Close the rear of a quadcopter's fuselage against rain while letting its cooling air out. Datum: centreline, midway between the rotors, at ground level; y aft, z up.

Side plates have outer faces at x = ±55. Their rear edge is at y = 180 up to z = 297, then slopes to y = 124, z = 322. They take M3 screws at (y, z) = (125, 317), (154, 304), (175, 275) and (175, 246), both sides. The floor plate, z = 203 to 205, ends at y = 180.

The battery lid's roof is at z = 337, flat to x = ±40 and 7 mm lower at x = ±57.3. It ends at y = 128, slanting to 112 at the sides. Its bolt, 16 mm wide with its top at z = 334.7, must catch under this cover as far as y = 132.5. The bolt's nose has a ramp 30° from upright and reaches down to z = 326.2; the bolt draws back 5 mm.

The cover also carries a sealed 12 mm push button, pressed from above, and an upright antenna on an SMA jack. Air needs at least 750 mm² of outlet. Folded straight aft, the arms and their hinges stay outside x = ±60; pushed further, by 5.5° in front and 44° at the rear, the arms come to rest against this cover. We build 150 a year.

The cover carries on the lid's roof section, then slopes down to an upright rear face at y = 195. It is powder-printed in PA12 and painted; for 150 a year that avoids a mould with side cores.

Walls are about 2 mm, with 0.3 mm of play over the side plates. Those plates already close the sides, so most of the cover's flanks are cut away. A band remains along the slope and the rear edge, where the eight screws go. The floor is open where the floor plate lies.

The button sits on the slope, so a hand reaches it from above. Its 12.2 mm hole has a thickened seat 20 mm across. The antenna's 6.5 mm hole is in the upright face at z = 276. Below it, ten slots of 30 × 3.5 mm give about 1,030 mm² of outlet. Left plain, they would let rain driven from astern straight in, so each slot has a hood that stands out 5 mm and falls 3.75 mm, to the slot's lower edge. Between that edge and the hood 3 mm stay free, which leaves about 900 mm² for the air.

The front edge follows the lid with a 0.6 mm gap. The bolt catches about 4 mm of it. The ramp on the bolt's nose pushes the bolt back as the lid drops; a bevel on the edge, 1 mm high and also 30° from upright, gives the ramp a face to slide on.

That gap is open across the whole roof, and with nothing under it rain would run into the fuselage. So a gutter lies under the whole gap, with a 4 mm drain hole through each flank. The gutter's floor falls from z = 325 in the middle, 1 mm under the bolt's nose, to z = 323.5 at the sides, where it is 1.2 mm thick and clears the side plates by 0.3 mm. In the middle it reaches from y = 116 to 134, clear of the bolt's travel; there its back wall rises to the roof.

A rim along the gutter's front, up to z = 327.5, keeps the water in: with the nose 20° down, it still reaches the drains before it tops the rim. Over the middle 18 mm the rim ends at z = 326, so that it passes under the bolt's nose when the cover is slid on from behind.

CAD program (CadQuery, mm):

```python
"""Tail cover."""

import math
import cadquery as cq

CLEAR = {2.5: 2.9, 3: 3.4, 4: 4.5}
SMA_HOLE = 6.5
REAR_Z = 221
SIDES = (1, -1)
CLEVIS = 32
PLATE = 2
INNER = 53  # half the width between the side plates
OUTER = INNER + PLATE
BELLY_Z = REAR_Z - CLEVIS / 2 - PLATE
STERN_Y = 180
TAIL_SCREWS = [(125, 317), (154, 304), (175, 275), (175, 246)]
WALL, PLAY = 2, 0.3
SKIN = OUTER + PLAY + WALL
ROOF_Z = 337
ROOF_X = 40
SHOULDER_Z = 330
SEAM_Y = -104
LID_END = [(SKIN + 1, 112), (ROOF_X, 128)]
BOLT_RAMP = 30
TAIL_SIDE = [(110, SHOULDER_Z), (126, SHOULDER_Z), (188, 302), (183, 285), (183, BELLY_Z), (110, BELLY_Z)]
TAIL_MIDDLE = [(110, ROOF_Z), (137, ROOF_Z), (201, 308), (195, 288), (195, BELLY_Z), (110, BELLY_Z)]
WHIP_AT = (0, 195, 276)
BUTTON_DOWN, BUTTON_HOLE = 40, 12.2  # down the tail's slope
OUTLETS = [(s * 19, 214 + 7 * k) for s in SIDES for k in range(5)]
GUTTER_LOW, GUTTER_RIM = 322 + PLAY, 327.5  # it lies over the side plates
GUTTER_PLAN = [(ROOF_X, 116), (OUTER, 108), (OUTER, 116), (OUTER + 1, 116), (OUTER + 1, 124), (ROOF_X, 135.5)]  # beside the lid's flanks, then into the cover's
GUTTER_ROOM = [(-53.8, 110, 124, 323.5), (-40, 117.2, 134, 323.9), (0, 117.2, 134, 325), (40, 117.2, 134, 323.9), (53.8, 110, 124, 323.5)]  # x, front, back, floor
DRAIN_AT, DRAIN_D = (120, 325.3), 4


def both(half):
    """An outline from its port half."""
    return half + [(-x, y) for x, y in reversed(half)]


slope = math.atan2(TAIL_MIDDLE[2][1] - ROOF_Z, TAIL_MIDDLE[2][0] - TAIL_MIDDLE[1][0])
TAIL_SLOPE = cq.Plane(
    origin=(0, TAIL_MIDDLE[1][0] + BUTTON_DOWN * math.cos(slope), ROOF_Z + BUTTON_DOWN * math.sin(slope)),
    xDir=(1, 0, 0),
    normal=(0, -math.sin(slope), math.cos(slope)),
)


def pad(plane, offset, points, amount, two_ways=False):
    """Extrudes a polygon."""
    return cq.Workplane(plane).workplane(offset=offset).polyline(points).close().extrude(amount, both=two_ways)


def discs(plane, centres, d, z):
    """Extrudes circles from z[0] to z[1]: bosses, or holes."""
    return cq.Workplane(plane).workplane(offset=z[0]).pushPoints(centres).circle(d / 2).extrude(z[1] - z[0])


def block(x, y, z):
    return cq.Workplane("XY").box(x[1] - x[0], y[1] - y[0], z[1] - z[0], centered=False).translate((x[0], y[0], z[0]))


def ruled(sections):
    """A ruled loft through polygons in y and z, each given with its x."""
    wires = [cq.Wire.makePolygon([cq.Vector(x, y, z) for y, z in points], close=True) for x, points in sections]
    return cq.Workplane(obj=cq.Solid.makeLoft(wires, True))


def lid_plan(gap):
    return both([(SKIN + 1, SEAM_Y), *((x, y + gap) for x, y in LID_END)])


side_room = [(109, 328.6), (126, 328.6), (185.5, 301), (181, 285.5), (181, BELLY_Z + WALL), (109, BELLY_Z + WALL)]
middle_room = [(109, ROOF_Z - WALL), (136.5, ROOF_Z - WALL), (198.5, 307), (193, 288.5), (193, BELLY_Z + WALL), (109, BELLY_Z + WALL)]
inside = OUTER + PLAY

# under the gap between lid and cover
gutter = (
    pad("XY", GUTTER_LOW, both(GUTTER_PLAN), ROOF_Z - GUTTER_LOW)
    .intersect(pad("XZ", -140, both([(SKIN, 320), (SKIN, SHOULDER_Z - 1), (ROOF_X, ROOF_Z - 1)]), 40))  # its back wall ends in the roof
    .cut(ruled([(x, [(y0, z), (y1, z), (y1, ROOF_Z), (y0, ROOF_Z)]) for x, y0, y1, z in GUTTER_ROOM]))
    .cut(pad("XY", GUTTER_RIM, lid_plan(2), 50))  # the rim stays under the lid
    .cut(block((-9, 9), (115, 118), (326, GUTTER_RIM + 1)))  # passes under the bolt's nose as the cover slides on
)

cover = (
    ruled([(-SKIN, TAIL_SIDE), (-ROOF_X, TAIL_MIDDLE), (ROOF_X, TAIL_MIDDLE), (SKIN, TAIL_SIDE)])
    .cut(ruled([(-inside, side_room), (0.5 - ROOF_X, middle_room), (ROOF_X - 0.5, middle_room), (inside, side_room)]))
    .cut(pad("YZ", 0, [(100, 323), (160, 294.5), (166.5, 285), (166.5, 195), (100, 195)], 60, two_ways=True))
    .cut(block((-inside, inside), (160, STERN_Y + PLAY), (195, BELLY_Z + WALL + 1)))
    .cut(pad("XY", 300, lid_plan(0.6), 50))
    .union(gutter)
)
for s in SIDES:
    cover = cover.cut(discs("YZ", [DRAIN_AT], DRAIN_D, (s * INNER, s * (SKIN + 1))))

edge = LID_END[1][1] + 0.6
cover = (
    cover
    .cut(pad("YZ", 0, [(edge, ROOF_Z - 1), (edge + math.tan(math.radians(BOLT_RAMP)), ROOF_Z), (edge, ROOF_Z)], 9, two_ways=True))  # lead-in for the lid's bolt
    .union(discs(TAIL_SLOPE, [(0, 0)], 20, (-3, -1)))  # seat of the safety button
    .cut(discs(TAIL_SLOPE, [(0, 0)], BUTTON_HOLE, (-3, 1)))
    .cut(discs("YZ", TAIL_SCREWS, CLEAR[3], (-60, 60)))
    .cut(discs("XZ", [(0, WHIP_AT[2])], SMA_HOLE, (-200, -190)))
)

# air outlet
slots = cq.Workplane("XZ").workplane(offset=-200).pushPoints(OUTLETS).rect(30, 3.5).extrude(10).edges("|Y").fillet(1.5)
cover = cover.cut(slots)
for x, z in OUTLETS:  # hoods against rain from astern, down to each slot's lower edge
    cover = cover.union(pad("YZ", x, [(194, z + 2.75), (200, z - 1.75), (200, z - 0.25), (194, z + 4.25)], 17, two_ways=True))

result = cover
```
